At the lower end of a gantry robot's ram, a flange takes the tool mount. It must be square to the ram's rails.

Datum: the ram's axis and the flange's lower face; mm.

- Above: a 250 square tube, wall 8. On three sides, ribs reach 65 out from it.
- Below: a disc of 340 diameter with a spigot for a 100 H7 bore, 8 high. Twelve M20 screws on a 300 circle, the first at 15 degrees from x, reach 20 in. One 12 dowel at x = -75 reaches 12 in.
- A cable and an air hose, 12 and 10 thick, come down the axis.
- Load: 710 kg hanging, accelerated at 1 m/s² in any direction.
- Oil mist, indoors. Twelve a year.

Welding pulls a flange out of square, so this one gets its accuracy last. It is plasma-cut from 50 mm S355 and welded to the tube with its ribs. After stress relief the lower face is milled square to the rail seats, down to 39.5 mm, and the 100 mm pilot is bored in it. The bore runs right through and passes the cable and the hose.

The ribs end 190 mm from the axis, so a 400 mm square leaves 10 mm for their welds.

The load is light for twelve M20 screws: 7.7 kN of pull is 0.64 kN each. Thread depth sets the thickness. The holes are 30 mm deep and stay blind, with 9.5 mm of steel above them, as some lie close to the tube's seam. The dowel hole is 18 mm deep. Four 9 mm holes lie near the corners.

The part in FreeCAD (millimetres):

```python
"""Ram flange."""

import math
import FreeCAD as App
import Part
from FreeCAD import Vector

FLANGE, FLANGE_T, FLANGE_BORE, FLANGE_HOLES = 400, 39.5, 100, [(x, y) for x in (-170, 170) for y in (-170, 170)]
DISC_PCD = 300


def ring(d, count, start=0):
    return [(d / 2 * math.cos(a), d / 2 * math.sin(a)) for a in (math.radians(start + 360 * k / count) for k in range(count))]


DISC_BOLTS = ring(DISC_PCD, 12, 15)
DISC_DOWEL = [(-75, 0)]


def holes(shape, points, d):
    return bores(shape, d, -1, FLANGE_T + 1, points)


def rounds(d, low, high, points=((0, 0),)):
    return [Part.makeCylinder(d / 2, high - low, Vector(x, y, low)) for x, y in points]


def bores(shape, d, low, high, points=((0, 0),)):
    return shape.cut(rounds(d, low, high, points))


def plate(a, b, t, corner=0, drilled=()):
    p = Part.makeBox(a, b, t, Vector(-a / 2, -b / 2, 0))
    if corner:
        p = p.makeFillet(corner, [e for e in p.Edges if e.BoundBox.ZLength > t / 2])
    for points, d in drilled:
        p = holes(p, points, d)
    return p


p = plate(FLANGE, FLANGE, FLANGE_T, 20, [([(0, 0)], FLANGE_BORE), (FLANGE_HOLES, 9)])
p = bores(p, 20, 0, 30, DISC_BOLTS)
p = bores(p, 12, 0, 18, DISC_DOWEL)

result = p
Part.show(result)
```
